- Wheel of the third reduction in a servo's gear train, 5:1. It carries the highest tooth load of its module: 0.50 N m at stall, a third of that in normal work.
- Driving pinion: hardened steel, 10 teeth, module 0.3, 20°, shift +0.4, tip 3.82, axis 9.2 away.
- Carrier: a steel pinion on the wheel's axis, with a turned-down end of tooth stubs, 6.08 across and 1.5 long.
- Height: 2.0 mm in all, between a gear that turns below and a ball bearing above. Neither may be touched.
- To one side, 11.6 away, stands a shaft 6.8 across.
- Greased, -20 to 60 °C; 50,000 a year; a low price matters.

Strength in little height is the problem. At the 7.5 mm pitch radius, 0.50 N m is 67 N. A 1.5 mm face gives 67 / (1.5 x 0.3 x 0.465) = 320 MPa at the tooth root. Ordinary soft brass would bend, so the bar is hard-drawn CW617N with at least 350 MPa proof stress, agreed with the mill for this thickness. Steel would leave more in hand, but brass is quicker to turn and hob, and the price counts. The margin is thin, and a hard shock can still bend a tooth.

The face of 1.5 leaves 0.5 of the height to share between the gaps above and below. The 50 teeth are shifted outward by 0.3, to a tip of 15.78, and pass the neighbouring shaft by 0.3.

Otherwise it is a plain ring. The 6.0 bore is reamed in the same chucking as the rim, so both run true. The carrier's stubs bite 0.04 a side into it, and small bevels at the bore start them.

The model, in build123d:

```python
"""Third wheel."""

import math
from collections import namedtuple
from build123d import *

Gear = namedtuple("Gear", "module teeth shift tip")
PRESSURE_ANGLE, BACKLASH = 20, 0.02
BRASS_WHEEL = Gear(0.3, 50, 0.3, 15.78)
WHEEL_3_FACE = 1.5
EDGE = 0.1
WHEEL_3_SEAT = 6.0


def half_section(points):
    """The face that is revolved about Z, from (radius, height) corners."""
    return Plane.XZ * Face(Wire.make_polygon(points))


def tooth_gaps(gear, z=0):
    """The involute gaps between the teeth, on the plane at z. A tooth points along +X."""
    alpha = math.radians(PRESSURE_ANGLE)
    pitch_r = gear.module * gear.teeth / 2
    root_r = pitch_r - (1.25 - gear.shift) * gear.module
    tooth = gear.module * (math.pi / 2 + 2 * gear.shift * math.tan(alpha)) - BACKLASH

    def flank(r, side):
        roll = math.acos(min(1, pitch_r * math.cos(alpha) / r))
        half = math.pi / gear.teeth - tooth / (2 * pitch_r) - (math.tan(alpha) - alpha) + (math.tan(roll) - roll)
        return Vector(r * math.cos(half), side * r * math.sin(half), z)

    foot_r, top_r = root_r + 0.2 * gear.module, gear.tip / 2 + 0.01
    left, right = ([flank(foot_r + (top_r - foot_r) * k / 5, side) for k in range(6)] for side in (1, -1))
    mouth = Vector(top_r + gear.module, 0, z)
    gap = Face(Wire([Edge.make_spline(right), Edge.make_line(right[-1], mouth), Edge.make_line(mouth, left[-1]),
                     Edge.make_spline(left[::-1]), Edge.make_spline([left[0], Vector(root_r, 0, z), right[0]])]))
    return Sketch([gap.rotate(Axis.Z, 360 * (k + 0.5) / gear.teeth) for k in range(gear.teeth)])


def ring(bore, outside, height, edge=EDGE, mouth=EDGE):
    """A plain blank with all four edges broken."""
    a, b = bore / 2, outside / 2
    return [(a + mouth, 0), (b - edge, 0), (b, edge), (b, height - edge), (b - edge, height), (a + mouth, height), (a, height - mouth), (a, mouth)]


with BuildPart() as wheel:
    revolve(half_section(ring(WHEEL_3_SEAT, BRASS_WHEEL.tip, WHEEL_3_FACE, mouth=1.5 * EDGE)))
    extrude(tooth_gaps(BRASS_WHEEL), WHEEL_3_FACE, mode=Mode.SUBTRACT)

result = wheel.part
```
